This is the moving nose of a charging station, which carries two sprung contacts to a parked vehicle. Datum: the drive's axis at the nose's front face.

- It slides through an opening 119 mm wide and 118 mm high in a fixed panel, without touching. At rest the face is 40 mm in front of the panel, and it moves out by 60 mm. The opening must stay filled throughout.
- Inside, a drive block 112 mm long, 35 mm high and 25 mm thick carries it. The block has M3 threads in its ends, 10 mm above and below the axis, 87.5 mm behind the face.
- A contact holder sits behind the face: nose 22 x 46 mm with 5 mm corners, M3 threads on 35 x 32 mm.
- An M12 light sensor looks out 40 mm below the axis.
- Thrust on the face: 25 N, or 120 N in a stall.
- It must be earthed, and light. 200 a year.

A box open at the back, with a face and four walls, folds from one blank of 2 mm 5052. It is light, conducts to earth and is powder-coated.

Outside it is 116 x 114 mm, which leaves 1.5 mm at the sides of the opening and 2 mm above and below. The inside width is then 112 mm, the length of the drive block. The depth of 100 mm is the 40 mm at rest plus the 60 mm of travel, so at full reach the rear edge is just level with the panel.

The block ties the two side walls together, and thrust runs back along them in their own plane to four M3 screws. The corners therefore need no weld and stay open.

All screws are countersunk, so none can catch in the opening. The face has a window with 0.2 mm round the holder's nose and a 12.3 mm hole for the sensor. The underside has a hole for an earth stud, whose seat is masked from the paint.

CAD program (OpenSCAD, mm):

```openscad
// Head. A folded sleeve with open corners; its face lies on z = 0.

$fn = 96;

ALU = 2;  // aluminium brackets and the charger's head
CLEARANCE = 3.4;  // for M3
SINK = 6;  // for ISO 7046 M3, whose cone then ends within 1.5 mm sheet
SIDES = [1, -1];  // left, right
PLAY = 0.2;  // a side, round a boss in a laser-cut window
HEAD_W = 116;
HEAD_H = 114;
HEAD_DEEP = 100;
CARRIAGE_T = 25;
CARRIAGE_SCREWS = 20;
DOCK_SENSOR_DROP = 40;
DOCK_SENSOR_THREAD = 12;
HOLDER_NOSE = [22, 46];
HOLDER_R = 5;
HOLDER_SCREWS = [35, 32];
HEAD_EARTH_AT = [40, -48];

bend = 2 * ALU;
eps = 0.01;

// Four points a by b apart.
function grid(a, b) = [for (i = SIDES, j = SIDES) [i * a / 2, j * b / 2]];

// A rectangle that hangs from y = 0, with its upper corners rounded.
module round_topped(width, height, r) {
    hull() {
        translate([-width / 2, -height])
            square([width, height - r]);
        for (i = SIDES)
            translate([i * (width / 2 - r), -r])
                circle(r);
    }
}

// The section of a folded U that hangs its legs down.
module channel(width, height, t) {
    difference() {
        round_topped(width, height, 2 * t);
        translate([0, -t])
            round_topped(width - 2 * t, height, t);
    }
}

// A countersunk M3 hole, down from z = 0.
module sunk(depth) {
    translate([0, 0, -depth])
        cylinder(d = CLEARANCE, h = depth + eps);
    translate([0, 0, -SINK / 2])
        cylinder(r1 = 0, r2 = SINK / 2 + eps, h = SINK / 2 + eps);
}

difference() {
    union() {
        rotate([90, 0, 0])
            linear_extrude(HEAD_H - 2 * bend, center = true)
                channel(HEAD_W, HEAD_DEEP, ALU);
        rotate([90, 0, 90])
            linear_extrude(HEAD_W - 2 * bend, center = true)
                channel(HEAD_H, HEAD_DEEP, ALU);
    }

    // windows for the holder's nose and the dock sensor
    translate([0, 0, -ALU - eps])
        linear_extrude(ALU + 2 * eps) {
            offset(r = HOLDER_R + PLAY)
                square([HOLDER_NOSE[0] - 2 * HOLDER_R, HOLDER_NOSE[1] - 2 * HOLDER_R], center = true);
            translate([0, -DOCK_SENSOR_DROP])
                circle(DOCK_SENSOR_THREAD / 2 + 0.15);
        }

    // earth
    translate([HEAD_EARTH_AT[0], -HEAD_H / 2, HEAD_EARTH_AT[1]])
        rotate([90, 0, 0])
            translate([0, 0, -ALU - eps])
                cylinder(d = 4, h = ALU + 2 * eps);

    // holder screws
    for (p = grid(HOLDER_SCREWS[0], HOLDER_SCREWS[1]))
        translate([p[0], p[1], 0])
            sunk(bend);

    // carriage screws
    for (p = grid(HEAD_W, CARRIAGE_SCREWS))
        translate([p[0], p[1], CARRIAGE_T / 2 - HEAD_DEEP])
            rotate([0, 90 * sign(p[0]), 0])
                sunk(bend);
}
```
